A sheet-steel hump on a vehicle's roof ends open, and a removable plastic cover carries its shape onward. We need a face at that end for the cover's edge to seal against.

From roof level and the centreline: the hump is 4 mm sheet, 960 mm wide just above the roof and 740 wide at its top, 210 mm up, with 60 mm outside corner radii. The cover's edge follows this outline along the top, but lies up to 12 mm inside it at the top corners. Low on the flanks it sweeps outward, and then runs out 5 mm above the roof to 595 mm each side. It is 3.7 mm thick and stops 3.2 mm short of the sealing face; soft foam, 5 mm thick when free, fills that gap.

With the cover off, hands must get into the hump: keep 600 x 150 mm open. Rain and jet-wash spray; no load beyond the foam's push. Make 80 a year.

Only the cover's edge needs a sealing face, so this is an arch-shaped band and not a full end wall. It is laser-cut from 4 mm S235, the hump's own thickness, and stays flat with no folds.

Its outside follows the hump exactly, so it closes the raw end of the sheet and can be welded there. The band is about 30 mm wide. Along the top the cover's 3.7 mm edge lies flush with the band's outside, so the spare width there is all inward, and the cover must not sit high. At the top corners, where the edge lies furthest in, 12 mm of band is left inside it. The opening inside is 180 mm high and at least 600 wide.

At the bottom, two feet 12 mm high run out along the roof to 595 mm, as far as the cover does, so the seal does not stop at the hump's corner. A large fillet joins each foot to the arch. With a radius of 120 mm it is too small: about 60 mm above the roof the cover's edge stands 1 mm outside the band, and only 2.5 of its 3.7 mm bear on the foam. So the radius is 180 mm, on band and foam alike, which leaves about 5 mm of band outside the edge there, and nearly 2 mm where it is least, about 95 mm up. It is painted with the frame.

CAD program (build123d, mm):

```python
"""Hump flange. z is up from the ground, with roof level at z = 1400; the sealing face is at y = 4."""

from build123d import *

SKIN = 4
ROOF_Z = 1400
HUMP_Z = 1610
HUMP_TOP = 370
HUMP_FOOT = 480
HUMP_R = 60
CENTRE_HALF = 595
FLANGE_W = 30
FLANGE_FOOT = 12


def prism(corners, plane, z0, z1, mode=Mode.ADD):
    """Extrudes an outline of corners (u, v) or (u, v, radius) from z0 to z1 above a plane."""
    with BuildSketch(mode=Mode.PRIVATE) as sketch:
        Polygon(*[c[:2] for c in corners], align=None)
        for u, v, radius in (c for c in corners if len(c) == 3):
            fillet(sketch.vertices().sort_by_distance((u, v, 0))[0], radius)
    extrude(plane.offset(z0).location * sketch.sketch, amount=z1 - z0, dir=plane.z_dir, mode=mode)


def both(half):
    """An outline from its right half, mirrored about u = 0."""
    return half + [(-u, *rest) for u, *rest in reversed(half)]


ALONG = Plane.XZ  # (x, z), normal -y
_flank = Vector(HUMP_FOOT - HUMP_TOP, 0, HUMP_Z - ROOF_Z - 2).normalized()
thickness = SKIN

foot = ROOF_Z + FLANGE_FOOT
knee = HUMP_FOOT - (FLANGE_FOOT - 2) * _flank.X / _flank.Z
outside = both([(CENTRE_HALF, ROOF_Z), (CENTRE_HALF, foot), (knee, foot, 3 * HUMP_R), (HUMP_TOP, HUMP_Z, HUMP_R)])
inside = both([(HUMP_FOOT - FLANGE_W, ROOF_Z), (HUMP_TOP - FLANGE_W / 2, HUMP_Z - FLANGE_W, HUMP_R - FLANGE_W)])
with BuildPart() as part:
    prism(outside + inside[::-1], ALONG, -thickness, 0)

result = part.part
```
